A high-pressure water swivel must sit on top of a machine's upright, but beyond its rear edge. Please design the bracket.

Datum: the upright's top face; y toward the rear. The upright is 40 mm thick, and its top ends at y = 100. It has M6 threads, 16 mm deep, at y = 30 and 60 on its centre line. The swivel's foot is 30 x 48 mm, centred at y = 130, with two M6 threads from below, 12 mm deep and 32 mm apart. One of its ports hangs down behind the bracket, so end by y = 203.

The swivel weighs 1.1 kg. Allow 100 N of hose pull in any direction, up to y = 215. It is a wet place. 100 a year.

A straight bar does this. The pull and the swivel's weight, 111 N at 115 mm past the upright's edge, make 13 N m. On a 40 x 20 mm section that is only 5 MPa, so the screws set the thickness.

From above, two M6 screws hold the bar to the upright. Their heads sink 7 mm, which leaves 13 mm of metal under them. The swivel's screws come from below at y = 114 and 146. The first head has its edge 9 mm behind the upright, so a key can reach it.

The bar is 40 mm wide, flush with the upright, and runs from y = 10 to 200, just short of the hanging port. Its corners have a 6 mm radius.

I mill it from 6061-T6. All holes run straight through, and only the two counterbores have a depth to hold.

The part in FreeCAD (millimetres):

```python
"""Swivel ear."""

import FreeCAD as App
import Part
from FreeCAD import Vector

UPRIGHT_T = 40
EAR_L, EAR_T, EAR_Y, EAR_SCREW_Y, SWIVEL_Y, SWIVEL_PITCH = 190, 20, 105, (30, 60), 130, 32
CLEAR = {3: 3.4, 4: 4.5, 5: 5.5, 6: 6.6, 8: 9, 10: 11, 12: 13.5}
HEAD = {3: 5.5, 4: 7, 5: 8.5, 6: 10, 8: 13, 10: 16}
PZ = Vector(0, 0, 1)


def row(pitch, count):
    return [(k - (count - 1) / 2) * pitch for k in range(count)]


def drill(shape, d, out, spots, depth):
    return shape.cut([Part.makeCylinder(d / 2, depth, spot, -out) for spot in spots])


def counterbore(shape, d, out, spots, depth, head_depth):
    shape = drill(shape, CLEAR[d], out, spots, depth)
    return drill(shape, HEAD[d] + 1.5, out, spots, head_depth)


ear = Part.makeBox(UPRIGHT_T, EAR_L, EAR_T, Vector(-UPRIGHT_T / 2, EAR_Y - EAR_L / 2, 0))
ear = ear.makeFillet(6, [e for e in ear.Edges if abs(e.BoundBox.ZLength - EAR_T) < 0.01])
ear = counterbore(ear, 6, PZ, [Vector(0, y, EAR_T) for y in EAR_SCREW_Y], EAR_T, 7)
ear = drill(ear, CLEAR[6], PZ, [Vector(0, SWIVEL_Y + y, EAR_T) for y in row(SWIVEL_PITCH, 2)], EAR_T)

result = ear
Part.show(result)
```
